On each side of a mobile robot, a swinging arm carries two wheels. This piece ends the arm's swing at 4° by meeting a rubber pad on it. One serves each direction on each side, so 400 are needed a year.

Datum: the corner where the chassis's steel side wall meets the top of its steel floor. "Out" is away from the wall.

- The floor runs 5.5 mm out.
- The wall is 3 mm thick, and has a window that begins 31 mm above the floor.
- The arm is a flat plate. Its inner edge is 8.5 mm out, and its top is 5 mm up when level.
- The pad is 10 mm across and 3 mm thick, centred 16.5 mm out on the arm's top.
- The arm's pivot lies 18 mm below the datum, 60 mm along the wall from the pad's centre.
- Worst load: one wheel, 160 mm from the pivot, carries 310 N alone. That is 830 N at the pad.
- Dirt and splashes from the floor.

A small hook over the pad does this: 8 mm S235 plate, laser cut, and welded to wall and floor.

Its underside sets the angle. The pad's top is 26 mm above the pivot and its far edge 65 mm along, so at 4° that edge stands 26 cos 4° + 65 sin 4° = 30.5 mm above the pivot. The underside is therefore 12.5 mm above the floor, 4.5 mm clear of the pad when the arm is level.

At 4° the pad only begins to press. The swing has drawn it 2 mm toward the pivot, so the 8 mm plate covers only about 59 mm² of it. The worst load puts 830 / 59 = 14 MPa there, which squashes the rubber, so the arm goes on past 4°. It ends at 6.5° at most, where the arm's own top would meet the hook: 23 / cos 6.5° + 64 tan 6.5° = 30.4 mm. Wheels and leads must stay clear up to that angle.

The foot is 7 mm wide, which leaves 1.5 mm to the arm's edge. The nose reaches 24 mm out, past the pad's end at 21.5. Its top slopes up to 32.5 mm at the wall, where the bending is greatest. The last 1.5 mm stand in front of the window, so the welds to the wall end below 31 mm. At the nose's root the section is 8 × 17 mm: 830 × 9.5 / 389 = 20 MPa. Powder coat goes on after welding.

The model, in build123d:

```python
"""Stop for the swinging arm (the bogie). Welded to wall (the web) and floor; it overhangs a rubber pad on the arm, and ends its swing.

The brief's datum lies at x = 123.5, z = 103. x runs out from the wall, z up, and y = 0 is level with the pad's centre.
"""

import math
from build123d import *

FLOOR_Z = (100, 103)
WEB_X = 122
WEB_T = 3
WHEEL_D = 170
CLAMP_X = (132, 168)
BOGIE_T = 8
BOGIE_SWING = 4
BOGIE_STOP_Y = 60
BOGIE_PAD = (10, 3)


def side(y):
    """Sketch plane for x and z; it extrudes toward -y."""
    return Plane.XZ.offset(-y)


def outline(*points, mode=Mode.ADD):
    """A polygon in the open sketch; a third number rounds that corner."""
    corners = [p[:2] for p in points]
    if sum(a[0] * b[1] - a[1] * b[0] for a, b in zip(corners, corners[1:] + corners[:1])) < 0:
        corners.reverse()
    face = Face(Wire.make_polygon(corners))
    for x, y, r in (p for p in points if len(p) == 3):
        face = face.fillet_2d(r, [face.vertices().sort_by_distance((x, y, 0))[0]])
    add(face, mode=mode)


CLAMP_TOP = FLOOR_Z[0] - WHEEL_D / 2

web, swing = WEB_X + WEB_T / 2, math.radians(BOGIE_SWING)
under = WHEEL_D / 2 + (CLAMP_TOP + BOGIE_T + BOGIE_PAD[1]) * math.cos(swing) + (BOGIE_STOP_Y + BOGIE_PAD[0] / 2) * math.sin(swing)
with BuildPart() as part:
    with BuildSketch(side(BOGIE_T / 2)):
        outline((web, FLOOR_Z[1]), (CLAMP_X[0] - 1.5, FLOOR_Z[1]), (CLAMP_X[0] - 1.5, under, 1), (web + 24, under), (web + 24, under + 10, 3), (web, under + 20))
    extrude(amount=BOGIE_T)

result = part.part
```
